This is the base half of a hand-held cutter for 64 mm plastic duct; a second half closes it at a flat parting plane. From the blade pivot, y toward the jaw, the duct's centre is at (13.4, 39.8). An 8 mm pivot sleeve passes through, its hexagon head 10 mm across flats and 3.2 mm high. A 6 mm hinge shaft at (−47, −21) is held fast here and reaches 18 mm deep. The 2.8 mm blade has teeth to 47 mm radius and swings from 106° open to 9° past shut, where its stud, 8 mm across and 21 mm from the pivot, must be stopped. The handle, 23.4 mm wide at the hinge, must be stopped 48.5° open and 1.3° past shut. Three M3 screws at (−38.3, 59.3), (11.8, −53.1) and (8.5, −130.2) and an M2.5 at (−51.6, 1.8) enter 4.5 mm. Springs anchor at (−37, 49) and (−41, 12); a latch hooks a 4 mm post at (5.5, −163). A 2 mm PVC grip is glued into a recess in this half's own handle. The halves share 5 kN at the pivot and 2.5 kN at the hinge. Outdoor use; 20,000 a year.

So many bosses, posts and stops in one piece call for die casting, in A380 with a powder coat. The hollow is 12 mm deep in the head under a 15 mm face, with 2.8 mm side walls. Draft is 2° outside and 3° inside.

The pivot boss is milled 1.5 mm below the parting plane, which gives the blade its side clearance, and runs into the floor with a 3 mm radius because it carries the cut. Its bore is 9.9 mm long, so half the load bears 2,500/(8 × 9.9) = 32 MPa. A hexagon pocket 10.3 mm across flats keeps the sleeve from turning.

The hinge hole is reamed to 5.98 mm for a press fit. About 4.8 mm of it grips the shaft, short of the shaft's tapered end, at 1,250/(6 × 4.8) = 43 MPa. The screw bosses are tapped 6.5 mm deep, which clears the screws' 4.5 mm. Cast pads stop the handle at both ends, the open one backed by a rib, and the rounded end of the blade's slot stops the blade when open. Past shut, a hollowed boss with its own rib stops the blade's stud.

The model, in build123d:

```python
"""Rear housing."""

from functools import cache
from math import atan2, degrees, dist, radians, tan
from build123d import *

def polar(radius, angle, centre=(0, 0)):
    return tuple(Vector(*centre) + Vector(radius, 0).rotate(Axis.Z, angle))[:2]


def bearing(start, end):
    return degrees(atan2(end[1] - start[1], end[0] - start[0]))


def turned(at, angle, centre=(0, 0)):
    return polar(dist(centre, at), bearing(centre, at) + angle, centre)


PIVOT = (0, 0)
HINGE = (-47, -21)
HANDLE_OPEN = -48.5
BLADE_OPEN = -106
BLADE_OVER = 9
PIVOT_D = 8
HINGE_D = 6
HINGE_LENGTH = 36
PRESS = 0.02
REAM_STOCK = 0.2
REAM_SHORT = 0.5
DRAFT, CORE_DRAFT, STEP_ANGLE, ROOT_R = 2, 3, 35, 0.8
FACE, PANEL, FLOOR, WALL, EDGE_R, PANEL_R = 15, 14, 12, 2.8, 0.9, 1.8
CRADLE, CRADLE_R, RIM, LOBE_SLOPE = (13.4, 39.8), 33, 4, 4.5
CRADLE_START, CRADLE_END = polar(CRADLE_R, LOBE_SLOPE - 90, CRADLE), polar(CRADLE_R, 100.5, CRADLE)
NECK_Y, GRIP_Y, TAIL_Y = -61, -67.5, -171.5
HEAD = [(*CRADLE_START, 0), (*polar(51, LOBE_SLOPE, CRADLE_START), 19), (31.5, -50.5, 100), (27.7, NECK_Y, 0),
        (3.2, NECK_Y, 0), (3, -54, 20), (-8.5, -33.5, 34), (-54, -28, 8), (-58, 7, 105), (-52, 42.5, 120),
        (-36.5, 86.5, 42), (4.6, 82, 2.5), (*CRADLE_END, 0)]
JAW_PANEL = [(-62, 9.8, 0), (0, 29, 0), (15, 90, 0), (-62, 90, 0)]
LOBE_PANEL = [(16, 12, 0), (20.3, -23.3, 1.5), (47, -34, 0), (60, 12, 0)]
TRIANGLE, TRIANGLE_R, TRIANGLE_TURN, TRIANGLE_RIB = (32, -9.3), 19.3, 6, 1.8
LABEL = (-6.6, -13.2)
LABEL_TURN = -16
LABEL_SIZE = (47.5, 10.4)
LABEL_POCKET = 0.6
HINGE_BOSS_R = 7.4
HINGE_BOSS_TOP = 20
SCREWS, DARK_SCREW = [(-38.3, 59.3), (11.8, -53.1), (8.5, -130.2)], (-51.6, 1.8)
SCREW_SIZES = {3: SCREWS, 2.5: [DARK_SCREW]}
SCREW_RECESS_D, SCREW_SEAT, PIVOT_RECESS_D, PIVOT_SEAT = 7.4, 7.5, 11.5, 10.8
THREADS = {2.5: (0.45, 2.05, 2.9), 3: (0.5, 2.5, 3.4), 5: (0.8, 4.2, 5.5)}  # pitch, tap drill and clearance hole
SCREW_TAPPED, SCREW_DRILLED = 6.5, 7.5
PIVOT_BOSS_R, FRONT_BOSS_R, REAR_BOSS_R, POST_R, RIB = 6.5, 5, 4.4, 2, 1.6
PIVOT_ROOT_R = 3  # the pivot bosses carry the cut into the floors through a wide root
RIBS = [((-38, 59), (-17, 57)), ((-15, 81), (-7, 66)), (PIVOT, (51, -9)), (PIVOT, (41, -37)), (PIVOT, SCREWS[1])]
SPRING_RAIL, LATCH_POST = ((-42, 42), (-19, -32)), (5.5, -163)
NOSE, NOSE_ROOT, NOSE_FLANK = (-45.5, -4.5), (-36.7, -25.4), 7.8  # the handle's nose, and its flank's distance from the hinge
STOP_WAY = bearing(NOSE, NOSE_ROOT) + 90 + HANDLE_OPEN
NOSE_STOP = [(*polar(along, STOP_WAY + 90, polar(NOSE_FLANK + out, STOP_WAY, HINGE)), 0.8)  # the open nose lands flat on it
             for along, out in ((5.4, 0), (5.4, 4), (11.8, 4), (11.8, 0))]
NOSE_RIB = (-34.4, -17.5), (-21.8, -23.4)
SHUT_STOP = [(-14.9, -37.3, 0.8), (-9.7, -40.5, 0.8), (-6.4, -35, 0), (-11.6, -31.8, 0)]  # on the rear half; the handle's bump lands on it
BLADE_STOP, BLADE_STOP_R, STOP_RIB_END = (3.6, -21.7), 4.3, (21, -19)  # seats the blade's stud under a full squeeze
NECK_WEB = (7.2, -53.5)  # ties the screw boss at the neck to the wall
HINGE_BAY = [(-62, -12.3, 0), (-62, -36, 0), (-28, -36, 0), (-28, -26, 0), (-50, -12.3, 0)]
NECK_POCKET = [(6.1, -52, 2.5), (6.1, -69, 2.5), (21.6, -69, 2.5), (27.3, -52, 2.5)]
HANDLE_POCKET = [(5.9, -62, 2.5), (4.9, -169, 2.5), (13.8, -169, 2.5), (16.8, -145, 50), (16.8, -84, 30), (21.5, -62, 2.5)]
LATCH_BAY = [(0, -157, 0), (0, -174, 0), (14.5, -174, 0), (14.5, -157, 1)]
NECK_FLOOR, HANDLE_FLOOR, LATCH_SLOT = 9.5, 6.8, 5.2
SLOT, SLOT_END = 1.7, 117  # half the blade's slot, and the angle at which it ends in the jaw
THRUST_FACE = 1.5  # the pivot bosses are milled to this height and set the blade's side play
HANDLE_HALF = 11.7
GRIP_WALL = 2
FLANK_DRAFT = 1
FIXED = ((3.2, 2.4), ((GRIP_Y, 25.9, 4), (-80, 23, 6.5), (-93, 21.9, 7), (-106, 22.3, 7), (-119, 22.7, 7),
                      (-132, 22, 7), (-145, 20.5, 7), (-158, 18.6, 7), (TAIL_Y, 16.2, 7)))
FIXED_WAVE = ((30, -69.3), (23.5, -71.4), (17, -75.3), (11.9, -87.3), (15.1, -102.3), (11.5, -117.3), (13.9, -128.6),
              (8.4, -149), (10.3, -156), (16.4, -160.8), (23, -163))
CHEEK = 14
BLADE_T = 2.8
TIP_R = 47
NOTCH, NOTCH_R = (17.7, 48.1), 3.5
BLADE_STUD = polar(21, -107)
STUD_HEAD_D = 8
STUD_HEAD = 3
HANDLE_BOSS, HANDLE_BOSS_TOP, HANDLE_POST = (-41, 12), 4.9, (-35.5, -2)
RELEASE_BOSS, RELEASE_BOSS_TOP, RELEASE_POST = (-38.5, 11), 4.5, (-32, 0.2)
SPRING_BOSS_R, FLUTE_R, FLUTE_OUT, FLUTES = 3.1, 1.7, 4.3, (170, 265)  # the release spring's coil bears on two flutes of its boss
POST_TOP = 7.5
SPRING_TAPPED = 5.5
SPRING_DRILLED = 6.5
ANCHOR = (-37, 49)
ANCHOR_SIZE = (4, 8)
ANCHOR_BOSS_R, ANCHOR_BOSS_TOP, ANCHOR_FLOOR = 3.6, 7.6, 12.4
SLEEVE_SEAT = -11.6
SLEEVE_AF = 10
SLEEVE_HEAD = 3.2
SLEEVE_FLOAT = 0.2  # its head stands off the pocket's floor, so the pivot screw cannot pinch the blade


def lean(height, angle=DRAFT):
    return height * tan(radians(angle))


def outline(corners):
    """A face from corners (x, y, radius)."""
    with BuildSketch(mode=Mode.PRIVATE) as sketch:
        with BuildLine():
            FilletPolyline([c[:2] for c in corners], radius=[c[2] for c in corners], close=True)
        make_face()
    return sketch.face()


def top_edges(builder, z):
    return builder.edges().filter_by(lambda e: abs(e.bounding_box().min.Z - z) + e.bounding_box().size.Z < 1e-3)


def drafted(face, height, angle=DRAFT, rounding=0):
    """A face of the XY plane raised to a height, its walls leaning in and its top edges rounded."""
    with BuildPart(mode=Mode.PRIVATE) as prism:
        extrude(face, height, dir=(0, 0, 1))
        draft(prism.faces().sort_by(Axis.Z)[1:-1], Plane.XY, angle)
        if rounding:
            fillet(top_edges(prism, height), rounding)
    return prism.part


def tapped_hole(diameter, tapped, drilled):
    """A blind tapped hole along +z, with the drill's point."""
    drill = THREADS[diameter][1]
    with BuildPart(mode=Mode.PRIVATE) as hole:
        with BuildSketch(Plane.XZ):
            Polygon((0, 0), (diameter / 2, 0), (diameter / 2, tapped), (drill / 2, tapped), (drill / 2, drilled), (0, drilled + 0.3 * drill))
        revolve(axis=Axis.Z)
    return hole.part


def recess(centre, diameter, seat):
    """A cored counterbore in the outer face."""
    with BuildPart(mode=Mode.PRIVATE) as pin:
        with Locations((*centre, seat)):
            Cone(diameter / 2 - lean(FACE - seat, CORE_DRAFT), diameter / 2, FACE - seat, align=(Align.CENTER, Align.CENTER, Align.MIN))
        fillet(top_edges(pin, seat), 0.5)
    return pin.part


def flank(half, top, floor, rounding=ROOT_R):
    """One side of a boss or rib: drafted, with a radius where it meets the floor."""
    root, z = half + lean(floor - top, CORE_DRAFT), floor + 0.05
    foot = root + rounding + 0.2
    return [(half, top, 0), (root, z, rounding), (foot, z, 0), (foot, z + 1, 0)]


def boss(centre, radius, top=0, floor=FLOOR, rounding=ROOT_R):
    section = outline([(0, top, 0), *flank(radius, top, floor, rounding), (0, floor + 1, 0)])
    return Pos(centre) * Solid.revolve(Plane.XZ * section, 360, Axis.Z)


def rib(start, end):
    side = flank(RIB / 2, 0, FLOOR)
    section = outline([*side, *((-x, z, r) for x, z, r in reversed(side))])
    return Pos(start) * Rot(Z=bearing(start, end)) * Solid.extrude(Plane.YZ * section, (dist(start, end), 0, 0))


@cache
def handle_bar(handle, inset=0):
    """The front half of a handle from the neck to the tail; with an inset, the bed of its grip."""
    (neck_x, tail_x), rows = handle
    sections = []
    for y, back, radius in rows:
        inner = neck_x + (tail_x - neck_x) * (y - GRIP_Y) / (TAIL_Y - GRIP_Y)
        way, half = 1 if back > inner else -1, HANDLE_HALF - inset
        back, inner, foot = back - way * inset, inner - way * inset, -inset / 2
        corners = [(inner, foot, 0), (back - way * lean(foot), foot, 0),
                   (back - way * lean(half), half - lean(abs(back - inner), FLANK_DRAFT), radius - inset), (inner + way * lean(half), half, EDGE_R)]
        sections.append(Pos(0, y) * Rot(X=90 - DRAFT) * outline(corners))
    return Solid.make_loft([s.outer_wire() for s in sections])


@cache
def grip_zone(wave):
    """All that lies behind a grip's wavy edge, in the front half; its ends are drafted."""
    middle, height, wires = (wave[0][1] + wave[-1][1]) / 2, 30, []
    far = wave[0][0] * 2.5
    for z in (0, height):
        points = [(x, middle + (y - middle) * (1 + lean(z) / (wave[0][1] - middle)), z) for x, y in wave]
        with BuildLine(mode=Mode.PRIVATE) as line:
            Spline(points)
            Polyline(points[-1], (far, points[-1][1] - 5, z), (far, points[0][1] + 5, z), points[0])
        wires.append(line.wire())
    return Solid.make_loft(wires, ruled=True)


def with_handle(head, handle, wave):
    """A head, the ramp down to its handle, and that handle with the recess for its grip."""
    bar = handle_bar(handle)
    ends = head.faces().sort_by(Axis.Y)[0], bar.faces().sort_by(Axis.Y)[-1]
    with BuildPart(mode=Mode.PRIVATE) as body:
        add([head, Solid.make_loft([f.outer_wire() for f in ends], ruled=True), bar])
        fillet(body.faces().sort_by(Axis.Y)[0].edges().sort_by(Axis.Z)[1:], ROOT_R)
        add(grip_zone(wave) - handle_bar(handle, GRIP_WALL), mode=Mode.SUBTRACT)
    return body.part


@cache
def head_plan():
    with BuildSketch(mode=Mode.PRIVATE) as plan:
        with BuildLine():
            FilletPolyline([c[:2] for c in HEAD], radius=[c[2] for c in HEAD[1:-1]])
            ThreePointArc(CRADLE_END, polar(CRADLE_R, 180, CRADLE), CRADLE_START)
        make_face()
        fillet(plan.vertices().sort_by_distance((*CRADLE_END, 0))[0], 1.6)
    return plan.face()


@cache
def housing_blank():
    """The solid outer shape that both halves share."""
    with BuildPart(mode=Mode.PRIVATE) as head:
        add(drafted(head_plan(), FACE))
        fillet(top_edges(head, FACE).sort_by(Axis.Y)[1:], EDGE_R)
        with BuildSketch(mode=Mode.PRIVATE) as panels:
            add(outline(JAW_PANEL))
            with Locations(CRADLE):
                Circle(CRADLE_R + RIM, mode=Mode.SUBTRACT)
            fillet(panels.vertices().sort_by_distance((-20, 23, 0))[0], 2.5)
            add(outline(LOBE_PANEL))
        add([Pos(Z=PANEL) * drafted(panel, FACE - PANEL + 0.2, -STEP_ANGLE) for panel in panels.faces()], mode=Mode.SUBTRACT)
        on_rim = lambda edge: head_plan().outer_wire().distance_to(edge @ 0.5 - (0, 0, PANEL)) < lean(FACE)
        fillet(top_edges(head, PANEL).filter_by(on_rim), PANEL_R)
        with BuildSketch(Plane.XY.offset(PANEL - 1)), Locations(HINGE):
            Circle(HINGE_BOSS_R)
        extrude(amount=HINGE_BOSS_TOP - PANEL + 1, taper=DRAFT)
        fillet(top_edges(head, HINGE_BOSS_TOP), 1.5)
    return with_handle(head.part, FIXED, FIXED_WAVE)


@cache
def housing_outside(front):
    """What the cover die forms of a half, drawn toward +z."""
    with BuildPart(mode=Mode.PRIVATE) as shell:
        add(housing_blank())
        if front:
            with BuildSketch(Plane.XY.offset(PANEL)) as triangle:
                with Locations(TRIANGLE):
                    RegularPolygon(TRIANGLE_R, 3, rotation=TRIANGLE_TURN)
                fillet(triangle.vertices(), 3.5)
                offset(amount=-TRIANGLE_RIB, mode=Mode.SUBTRACT)
            extrude(amount=0.7)
            chamfer(top_edges(shell, PANEL + 0.7), 0.4)
            with BuildSketch(Plane.XY.offset(FACE)), Locations(LABEL):
                SlotOverall(LABEL_SIZE[0] + 1.8, LABEL_SIZE[1] + 1.8, rotation=LABEL_TURN)
            extrude(amount=-LABEL_POCKET, taper=STEP_ANGLE, mode=Mode.SUBTRACT)
            add([recess(at, SCREW_RECESS_D, SCREW_SEAT) for at in (*SCREWS, DARK_SCREW)], mode=Mode.SUBTRACT)
            add(recess(PIVOT, PIVOT_RECESS_D, PIVOT_SEAT), mode=Mode.SUBTRACT)
        else:
            add(drafted(outline(SHUT_STOP), CHEEK - EDGE_R, rounding=0.5))
            with BuildSketch(Plane.XY.offset(-SLEEVE_SEAT - SLEEVE_FLOAT)):  # pocket for the sleeve nut's head
                RegularPolygon(SLEEVE_AF / 2 + 0.15, 6, major_radius=False)
            extrude(amount=SLEEVE_HEAD + 1, taper=-CORE_DRAFT, mode=Mode.SUBTRACT)
    return shell.part


def wall_openings():
    """Where the handle and the latch swing through a half's wall."""
    return [drafted(outline(HINGE_BAY), FLOOR, CORE_DRAFT), drafted(outline(LATCH_BAY), LATCH_SLOT, CORE_DRAFT)]


@cache
def housing_inside(front):
    """The hollow that the ejector die forms in a half, drawn toward +z."""
    with BuildPart(mode=Mode.PRIVATE) as room:
        head_pocket = Face(head_plan().outer_wire().offset_2d(-WALL - 2).offset_2d(2))
        for plan, floor in ((head_pocket, FLOOR), (outline(NECK_POCKET), NECK_FLOOR), (outline(HANDLE_POCKET), HANDLE_FLOOR)):
            add(drafted(plan, floor, CORE_DRAFT, 1.2))
        add(wall_openings())
        radius = FRONT_BOSS_R if front else REAR_BOSS_R
        mouth = STUD_HEAD_D / 2 + lean(BLADE_T / 2 + STUD_HEAD, 1)
        seat = Solid.make_cone(mouth, mouth - lean(FLOOR, 1), FLOOR, Plane((*turned(BLADE_STUD, BLADE_OVER), 0)))
        standing = [boss(BLADE_STOP, BLADE_STOP_R) - seat, rib(BLADE_STOP, STOP_RIB_END), boss(LATCH_POST, POST_R, floor=HANDLE_FLOOR),
                    *(boss(at, radius) for at in (*SCREWS, DARK_SCREW)), boss(NECK_WEB, 3), *(rib(*ends) for ends in RIBS)]
        if front:
            standing += [boss(RELEASE_BOSS, SPRING_BOSS_R, RELEASE_BOSS_TOP), boss(RELEASE_POST, POST_R, POST_TOP),
                         *(boss(polar(FLUTE_OUT, angle, RELEASE_BOSS), FLUTE_R, RELEASE_BOSS_TOP) for angle in FLUTES)]
        else:
            standing += [boss(HANDLE_BOSS, SPRING_BOSS_R, HANDLE_BOSS_TOP), boss(HANDLE_POST, POST_R, POST_TOP),
                         drafted(outline(NOSE_STOP), FACE, -DRAFT), rib(*NOSE_RIB),
                         rib(*SPRING_RAIL), boss(SPRING_RAIL[0], POST_R), boss(ANCHOR, ANCHOR_BOSS_R, ANCHOR_BOSS_TOP)]
        for feature in standing:
            add(feature, mode=Mode.SUBTRACT)
        with BuildSketch():  # the blade's slot; the notch in its back lands on the slot's round end
            stop = polar(dist(PIVOT, NOTCH), bearing(PIVOT, NOTCH) + BLADE_OPEN)
            Polygon(PIVOT, stop, (90, -30), polar(78, 70), polar(78, 86), polar(78, 102), polar(78, SLOT_END), polar(TIP_R, 130))
            with Locations(stop):
                Circle(NOTCH_R, mode=Mode.SUBTRACT)
            Circle(TIP_R + 0.6)
        extrude(amount=SLOT)
        add(boss(PIVOT, PIVOT_BOSS_R, THRUST_FACE, rounding=PIVOT_ROOT_R), mode=Mode.SUBTRACT)
    return room.part


def bore(centre, diameter, bottom, top):
    return Solid.make_cylinder(diameter / 2, top - bottom, Plane((*centre, bottom)))


def socket(centre, diameter, top):
    """A blind reamed hole; the reamer stops short of the flat drill's floor."""
    return [bore(centre, diameter, 0, top - REAM_SHORT), bore(centre, round(diameter) - REAM_STOCK, 0, top)]


with BuildPart() as housing:
    add(housing_outside(False))
    add(housing_inside(False), mode=Mode.SUBTRACT)
    add([bore(PIVOT, PIVOT_D, 0, FACE), bore(ANCHOR, ANCHOR_SIZE[0], 0, ANCHOR_FLOOR)], mode=Mode.SUBTRACT)
    add(socket(HINGE, HINGE_D - PRESS, HINGE_LENGTH / 2), mode=Mode.SUBTRACT)
    for size, centres in SCREW_SIZES.items():
        with Locations(*centres):
            add(tapped_hole(size, SCREW_TAPPED, SCREW_DRILLED), mode=Mode.SUBTRACT)
    with Locations((*HANDLE_BOSS, HANDLE_BOSS_TOP)):
        add(tapped_hole(3, SPRING_TAPPED, SPRING_DRILLED), mode=Mode.SUBTRACT)
    mirror(about=Plane.XY, mode=Mode.REPLACE)

result = housing.part
```
